Role: couple a disc brush to the gearmotor shaft of a floor scrubber, so that a hirer can push a new brush on from below by feel.

Heights are measured down from the shaft's shoulder.
- Shaft: 16 mm, 25 mm long, with a 5 × 5 × 18 mm key centred 13 mm down and an M6 thread in its end.
- A centring cone, 31.4 mm across, is screwed to the shaft's end and clamps this part against the shoulder.
- The brush's steel plate lies 26 mm down. It has three tapered studs, 10 mm thick and 11 mm long, on an 84 mm circle.
- The brush weighs 0.9 kg and must hang without a catch until a rod pushes it off.
- Torque: 10 Nm, 25 Nm at peak, at 200 rpm.
- A fixed shroud has a 44 mm hole here. Screw heads under it reach 12.8 mm down.
- Water falls past at 73 mm radius and beyond.

Wet, with detergent. 200 a year.

Torque, a true bore and a wet place suit anodised 6061-T6, turned in two chuckings. The pockets are milled and the keyway is broached.

A 36 mm neck passes the shroud's hole with 4 mm to spare. Below it, an 11 mm thick flange takes the studs' full length and starts 15 mm down, clear of the screw heads. It is 112 mm across, well inside the falling water.

Nine 11 mm holes serve the three studs, so the brush is never more than 20° from a fit. Each hole opens in a 22 mm funnel that leads a stud in. Three pockets, 15.1 mm wide and 5 mm deep, hold magnets that carry the brush. They sit between the funnels with 2.6 mm of metal left.

At peak torque each stud carries 25 / 0.042 / 3 = 198 N. The key presses on the hub with about 120 MPa, roughly half of what the alloy yields at.

The model, in FreeCAD:

```python
"""Brush hub. z points up: the shaft's shoulder is at z = 128, and the brush's plate at z = 102."""

import math
import FreeCAD as App
import Part
from FreeCAD import Vector

BRUSH_TOP = 102
STUD_PCD, STUD_HOLE, STUD_HOLES, STUD_FUNNEL, MAGNET_PCD = 84, 11, 9, 22, 48
SHAFT_D = 16
SHAFT_Z = (103, 128)
HUB_D = 112


def sin(a):
    return math.sin(math.radians(a))


def cos(a):
    return math.cos(math.radians(a))


def tan(a):
    return math.tan(math.radians(a))


def ring_of(pcd, count, start=0):
    return [(pcd / 2 * cos(start + 360 * k / count), pcd / 2 * sin(start + 360 * k / count)) for k in range(count)]


def holes(d, at=((0, 0),), z0=-500, z1=500):
    return [Part.makeCylinder(d / 2, z1 - z0, Vector(x, y, z0)) for x, y in at]


def turned(*profile):
    """A profile of (radius, z) revolved about an upright axis."""
    points = [Vector(r, 0, z) for r, z in profile]
    face = Part.Face(Part.makePolygon(points + points[:1]))
    return face.revolve(Vector(0, 0, 0), Vector(0, 0, 1), 360)


SHAFT_KEY = (5, 5, 18, 115)  # DIN 6885
HUB_FLANGE, HUB_KEYWAY, MAGNET = BRUSH_TOP + 11, SHAFT_D / 2 + 2.3, (15, 5)
HUB_OUT = [(17.5, SHAFT_Z[1]), (18, SHAFT_Z[1] - 0.5), (18, HUB_FLANGE), (HUB_D / 2 - 1, HUB_FLANGE), (HUB_D / 2, HUB_FLANGE - 1), (HUB_D / 2, BRUSH_TOP)]
HUB_HOLES = ring_of(STUD_PCD, STUD_HOLES)
BRUSH_MAGNETS = ring_of(MAGNET_PCD, 3, 60)
FUNNEL_DEPTH = STUD_FUNNEL / 2 / tan(59)  # to the tip of a drill's point

hub = turned(*HUB_OUT, (0, BRUSH_TOP), (0, SHAFT_Z[1]))
cuts = holes(SHAFT_D)
cuts += holes(STUD_HOLE, HUB_HOLES)
for x, y in HUB_HOLES:
    cuts.append(Part.makeCone(STUD_FUNNEL / 2, 0, FUNNEL_DEPTH, Vector(x, y, BRUSH_TOP)))
cuts += holes(MAGNET[0] + 0.1, BRUSH_MAGNETS, z1=BRUSH_TOP + MAGNET[1])
cuts.append(Part.makeBox(SHAFT_KEY[0], HUB_KEYWAY, 200, Vector(-SHAFT_KEY[0] / 2, 0, 0)))
for c in cuts:
    hub = hub.cut(c)

result = hub.removeSplitter()
Part.show(result)
```
